This is the load surface of a small lifting vehicle. Boxes are set down on it by hand or by another machine.

Requirements, from the middle of the surface, x along the vehicle:
- Four round spacers, 25 mm across and tapped M8, carry it at x ±200, y ±105.
- A folding bellows hangs from its underside. Its folds bulge to 678 x 440 mm, with a shallow point at each end, and must be covered.
- Load 100 kg, in the middle or along a long edge.
- Nothing may stand above the surface, since boxes are slid across it.
- Hands touch its edge.
- Indoor use, 100 a year.

A flat plate does this job. I cut it by laser from 6 mm aluminium 6061-T6, since at 100 a year a formed or cast deck would need tooling for nothing.

The outline repeats the bellows' pointed plan 8 mm further out: 694 x 456 mm, with rounded corners.

The worst load is 1,000 N along a long edge, 123 mm outside the spacers. Over the 400 mm between them, the stress is 1,000 x 123 / (400 x 6² / 6) = 51 MPa, well within this alloy.

The thickness also suits the screws. An M8 countersunk head needs a cone about 4.5 mm deep, which leaves 1.5 mm of straight hole under it, and the head lies flush. Laser cutting leaves both edges of the outline sharp, where hands touch them, so each gets a 0.3 mm chamfer, all the way round.

The model, in build123d:

```python
"""Deck plate."""

from build123d import *

def corners(x, y, about=(0, 0)):
    return [(about[0] + i * x, about[1] + j * y) for i, j in ((1, 1), (-1, 1), (-1, -1), (1, -1))]


def prowed(nose, corner, half, nose_radius, corner_radius):
    """A plan with a shallow prow at each end."""
    front = [(corner, -half, corner_radius), (nose, 0, nose_radius), (corner, half, corner_radius)]
    return [*front[1:], *((-x, -y, r) for x, y, r in front), front[0]]


CLEAR = {3: 3.4, 4: 4.5, 5: 5.5, 6: 6.6, 8: 9, 10: 11, 12: 13.5, 16: 17.5}  # ISO 273 medium
SUNK_HEAD = 2.24  # ISO 10642, times the thread
EDGE_BREAK = 0.3  # on the cut edges that a hand meets
DECK_PLAN = prowed(348, 304, 228, 60, 36)
DECK_T = 6
DECK_SPACERS = corners(200, 105)


def shifted(points, by, closed=True):
    """The corners of a line or polygon after each side has moved to its left."""
    out = []
    for k, p in enumerate(points):
        here, before, after = (Vector(*q[:2]) for q in (p, points[k - 1], points[(k + 1) % len(points)]))
        sides = [here - before] * (closed or k > 0) + [after - here] * (closed or k < len(points) - 1)
        a, b = (Vector(-s.Y, s.X).normalized() for s in (sides[0], sides[-1]))
        out.append(tuple(here + (a + b) * (by / (1 + a.dot(b))))[:2])
    return out


def outline(points, inset=0):
    """A sketch of a polygon (x, y) or (x, y, corner radius), anticlockwise where it is inset."""
    places = shifted(points, inset)
    area = sum(a[0] * b[1] - a[1] * b[0] for a, b in zip(places, places[1:] + places[:1]))
    with BuildSketch() as sketch:
        Polygon(*(places if area > 0 else places[::-1]), align=None)
        for p, place in zip(points, places):
            if len(p) > 2 and p[2]:
                fillet(sketch.vertices().sort_by_distance((*place, 0))[0], max(p[2] - inset, 1))
    return sketch.sketch


def pad(sketch, z0, z1, on=Plane.XY, mode=Mode.ADD):
    """Extrudes a sketch between two heights over a plane."""
    extrude(on.offset(z0) * sketch, amount=z1 - z0, dir=on.z_dir, mode=mode)


def prism(points, z0, z1, on=Plane.XY, mode=Mode.ADD):
    pad(outline(points), z0, z1, on, mode)


def countersunk(m, depth, on, at):
    with Locations(*[on.location * Pos(x, y) for x, y in at]):
        CounterSinkHole(CLEAR[m] / 2, SUNK_HEAD * m / 2, depth, 90)


with BuildPart() as plate:
    prism(DECK_PLAN, -DECK_T, 0)
    low, *_, top = plate.faces().sort_by(Axis.Z)
    chamfer(low.edges() + top.edges(), EDGE_BREAK)
    countersunk(8, DECK_T, Plane.XY, DECK_SPACERS)

result = plate.part
```
